A dividing head's spindle is locked by two brass pieces that are drawn together under its rear journal. This screw draws them, and a hand lever turns it.

Distances are from the head's middle plane, positive toward the lever.

- The pieces lie in a 16 mm cross bore, 17.5 mm below the axis of the 25 mm journal. The bore runs from 46 to −23 mm.
- The outer piece has an 8.3 mm hole and ends at 47.75 mm. The inner one is tapped M8 from −3 to −19 mm.
- The lever has an 8 mm knurled shank, pressed 11 mm deep. Its knob is 13 mm across, centred 31.5 mm outside the surface that it enters.
- A second lever's knob sweeps the same area, out to 64.4 mm. The two must pass.
- 100 N on the knob should give a pull of about 2.5 kN.
- The lock must stay tight until the user releases it.
- Yearly quantity: 2,000. Oil, coolant and chips are present.

The screw passes under the journal, and that limits its size. An M8 shank leaves 17.5 − 12.5 − 4 = 1 mm, while M10 would leave nothing.

It is turned in one piece from free-cutting steel bar and blackened. The head is 20 mm across, so it covers the end of the outer brass piece and puts the knob 10 + 31.5 = 41.5 mm from the axis. 100 N there makes 4.15 N m. At a torque factor of 0.2 the pull is 4.15/(0.2 × 0.008) = 2.6 kN, or 2,600/36.6 = 71 MPa in the thread. The M8 thread's friction keeps it tight.

The head is 31 mm long because of the second lever. With the screw tight, its cross hole lies 71.75 mm from the middle plane, so the knob's inner side is at 65.25 mm and passes the other by 0.9 mm. The hole is 12.5 mm deep, 1.5 mm more than the shank needs. Only the last 23 mm of the shank is threaded, enough to fill the inner piece.

CAD program (CadQuery, mm):

```python
"""Lock screw."""

import cadquery as cq

BODY_W = 92
SIDE = BODY_W / 2
BOSS_D = 20
LOCK_BOSS_L = 31
LEVER_IN = 7
LEVER_D = 8
LEVER_SEAT = 11
LEVER_HOLE = LEVER_D, LEVER_SEAT + 1.5
LOCK_BOSS = SIDE + 2
LOCK_LEVER = (0, BOSS_D / 2, LOCK_BOSS + LOCK_BOSS_L - LEVER_IN)
LOCK_THREAD = 8
LOCK_TIP = -20


def drilled(place, d, depth):
    return cq.Workplane("XZ", origin=place).circle(d / 2).extrude(depth)


screw = (
    cq.Workplane("XY", origin=(0, 0, LOCK_TIP))
    .circle(LOCK_THREAD / 2)
    .extrude(LOCK_BOSS - LOCK_TIP)
    .faces(">Z")
    .workplane()
    .circle(BOSS_D / 2)
    .extrude(LOCK_BOSS_L)
    .faces("<Z or >Z")
    .edges()
    .chamfer(1)
    .cut(drilled(LOCK_LEVER, *LEVER_HOLE))
)

result = screw
```
